One pinion design serves both motors of a rotating camera head; 120 a year. It runs greased in a sealed, dry gear room.

It has to mesh with either of two brass gears, module 0.5, 20°:
- 54 teeth, 4 mm wide, at a centre distance of 18.0 mm
- 48 teeth, 3 mm wide, at 16.5 mm; this gear reaches 0.7 mm past the hub's free end

It rides on a motor hub of 4.97 mm diameter, 5 mm long, with a collar at one end. A tolerance ring, 4 mm wide, lies in the hub's groove and grips a 5 mm bore. The ring slips at 0.25 N m when the head is knocked, and the pinion then turns on it. It is pushed on over the ring.

Both centre distances give the same answer: 2 × 18 / 0.5 - 54 = 18 teeth, and 2 × 16.5 / 0.5 - 48 = 18. The tip diameter is 10 mm.

I hob it from free-machining stainless 303, which runs well against brass.

- Width is 5 mm, the full length of the hub. It covers the 4 mm ring and the whole width of the 54-tooth gear. The 48-tooth gear overlaps it by 2.3 mm.
- The ring limits the tooth force to 250 / 4.5 = 56 N. Over those 2.3 mm that gives 56 / (2.3 × 0.5 × 0.31) = 157 MPa, about two thirds of the yield.
- The bore is a plain 5 mm, with no key or flat, because the ring must be able to slip. Between bore and tooth root 1.4 mm remain.
- One end has a 0.3 mm lead-in, which closes the ring as the pinion goes on.

CAD program (build123d, mm):

```python
"""Pinion."""

import math
from functools import cache
from build123d import *

LEFT, RIGHT = SIDES = -1, 1
UP = (0, 0, 1)
ON, UNDER = (Align.CENTER, Align.CENTER, Align.MIN), (Align.CENTER, Align.CENTER, Align.MAX)
LEAD_IN = 0.3  # chamfer at seats and shaft ends
FINE_M = 0.5
FINE_PLAY = 0.05
PINION_TEETH = 18
PINION_W = 5
SLIPPER_D = 5


def drilled(places, d, depth):
    with Locations(*places):
        Cylinder(d / 2, depth, align=UNDER, mode=Mode.SUBTRACT)


def seat(places, d, depth):
    """A bore with a lead-in."""
    drilled(places, d, depth)
    with Locations(*places):
        Cone(d / 2, d / 2 + LEAD_IN, LEAD_IN, align=UNDER, mode=Mode.SUBTRACT)


def tooth_angle(m, teeth, play, r):
    """Half the angle that an involute tooth of 20 degrees takes at radius r."""
    base = m * teeth / 2 * math.cos(math.radians(20))
    involute = lambda a: math.tan(a) - a
    return (math.pi / 2 - play / m) / teeth + involute(math.radians(20)) - involute(math.acos(min(base / r, 1)))


def toothed(m, teeth, play, z=0, outside=None):
    """The outline of a spur gear with a tooth on +x."""
    tip, root = (outside or tip_d(m, teeth)) / 2, m * (teeth / 2 - 1.25)
    foot = max(root, m * teeth / 2 * math.cos(math.radians(20)))
    edges = []
    for k in range(teeth):
        def at(r, side, k=k):
            a = 2 * math.pi * k / teeth + side * tooth_angle(m, teeth, play, r)
            return Vector(r * math.cos(a), r * math.sin(a), z)
        for side in SIDES:
            edges.append(Edge.make_three_point_arc(at(foot, side), at((foot + tip) / 2, side), at(tip, side)))
            if foot > root:
                edges.append(Edge.make_line(at(root, side), at(foot, side)))
        edges += [Edge.make_line(at(tip, -1), at(tip, 1)), Edge.make_line(at(root, 1), at(root, -1, k + 1))]
    return Face(Wire(edges))


def tip_d(m, teeth):
    return m * (teeth + 2)


def spur_gear(m, teeth, play, width, bore, hub=None):
    """A gear from z = 0 to width; hub: (diameter, length) on top of it."""
    with BuildPart() as gear:
        extrude(toothed(m, teeth, play), width, dir=UP)
        if hub:
            Cylinder(hub[0] / 2, width + hub[1], align=ON)
        top = width + (hub[1] if hub else 0)
        seat([Pos(0, 0, top)], bore, top)
    return gear.part


@cache
def make_pinion():
    return spur_gear(FINE_M, PINION_TEETH, FINE_PLAY, PINION_W, SLIPPER_D)


result = make_pinion()
```
